Close the rear of a small titanium camera or lamp housing that must stay dry for a year at a rated depth of 1,250 m, or 12.6 MPa. The housing is Ø80 mm with a 56 mm bore, which opens with a 20° lead-in 3 mm deep, and has four M4 threads on a Ø68 mm circle in its end face; the cap also takes a 7/16-20 UNF cable connector with a 13 mm stud and a face seal at its centre, and carries the camera or lamp module on two M3 standoffs 40 mm apart. Nothing of the cap may reach more than 25 mm into the bore, or the module touches the window, and four caps are needed a year.

The cap is turned from titanium grade 2, like the housing, so there is no galvanic couple at the seal and nothing to coat.

It is a piston cap: a 12 mm flange on the end face and a 20 mm spigot in the bore, with 0.08 mm play on diameter. The pressure presses it home, and the four M4 screws only hold it at the surface. As a plate 32 mm thick over a 56 mm bore it sees about 1.24 × 12.6 × (28/32)² = 12 MPa, before the connector's hole.

Two O-rings of 2.5 mm cord lie in separate grooves, so one damaged ring doesn't flood the housing. The groove floor is Ø52 mm, which leaves 2.0 mm for the cord: 20 per cent squeeze. The first groove starts 3.5 mm from the flange, just past the lead-in.

The connector's port runs through the centre, threaded 16 mm deep. The M3 holes in the inner face are blind, so they can't leak.

The part in FreeCAD (millimetres):

```python
"""Pod cap."""

import math
import FreeCAD as App
import Part
from FreeCAD import Vector

PITCH = {3: 0.5, 4: 0.7, 5: 0.8, 6: 1, 8: 1.25, 12: 1.75, 16: 2, 20: 2.5}
TAP_DRILL = {3: 2.5, 4: 3.3, 5: 4.2, 6: 5, 8: 6.8, 12: 10.2, 16: 14, 20: 17.5}
CLEAR = {3: 3.4, 4: 4.5, 5: 5.5, 6: 6.6, 8: 9, 12: 13.5, 16: 17.5}
PORT_D, PORT_DRILL, PORT_THREAD = 11.11, 9.9, 16  # 7/16-20 UNF port of a wet-mate bulkhead connector


def tapped(at, along, m, thread, depth):
    return (at, along, TAP_DRILL[m], depth, m, thread)


def circle_of(count, radius, start=0):
    return [(radius * math.cos(a), radius * math.sin(a)) for a in (math.radians(start + 360 * k / count) for k in range(count))]


POD = dict(d=80, bore=56, flange=12, spigot=20, play=0.08, groove_d=52, groove_w=3.3, grooves=(3.5, 11), screw=4, screws=circle_of(4, 34, 45))
EDGE = 1
MODULE_SCREWS = circle_of(2, 20)


def drill(shape, holes):
    """Cuts drilled and tapped holes into the shape."""
    for at, along, d, depth, tap, tap_depth in holes:
        shape = shape.cut(Part.makeCylinder(d / 2, depth, at, along))
        if tap:
            shape = shape.cut(Part.makeCylinder(tap / 2, tap_depth, at, along))
    return shape


def cap_profile(h):
    """A piston cap: the flange lies below z = 0, the spigot with its two grooves above."""
    land = (h["bore"] - h["play"]) / 2
    floor = h["groove_d"] / 2
    grooves = [point for z in h["grooves"] for point in ((land, z), (floor, z), (floor, z + h["groove_w"]), (land, z + h["groove_w"]))]
    return [(0, -h["flange"]), (h["d"] / 2 - EDGE, -h["flange"]), (h["d"] / 2, EDGE - h["flange"]), (h["d"] / 2, 0), (land, 0),
            *grooves, (land, h["spigot"] - EDGE), (land - EDGE, h["spigot"]), (0, h["spigot"])]


def cap_holes(h, ports, inside):
    """Screw holes in the flange, connector ports, and blind (x, y, thread, length) holes in the inner face."""
    up, down = Vector(0, 0, 1), Vector(0, 0, -1)
    return ([(Vector(x, y, -h["flange"]), up, CLEAR[h["screw"]], h["flange"] + 4, 0, 0) for x, y in h["screws"]]
            + [(Vector(x, y, -h["flange"]), up, PORT_DRILL, h["flange"] + h["spigot"] + 5, PORT_D, PORT_THREAD) for x, y in ports]
            + [tapped(Vector(x, y, h["spigot"]), down, m, length + 2 * PITCH[m], length + 6 * PITCH[m]) for x, y, m, length in inside])


POD_CAP_HOLES = cap_holes(POD, [(0, 0)], [(x, y, 3, 6) for x, y in MODULE_SCREWS])

points = [Vector(x, 0, z) for x, z in cap_profile(POD)]
profile = Part.Face(Part.makePolygon(points + points[:1]))
piece = profile.revolve(Vector(0, 0, 0), Vector(0, 0, 1), 360)

result = drill(piece, POD_CAP_HOLES)
Part.show(result)
```
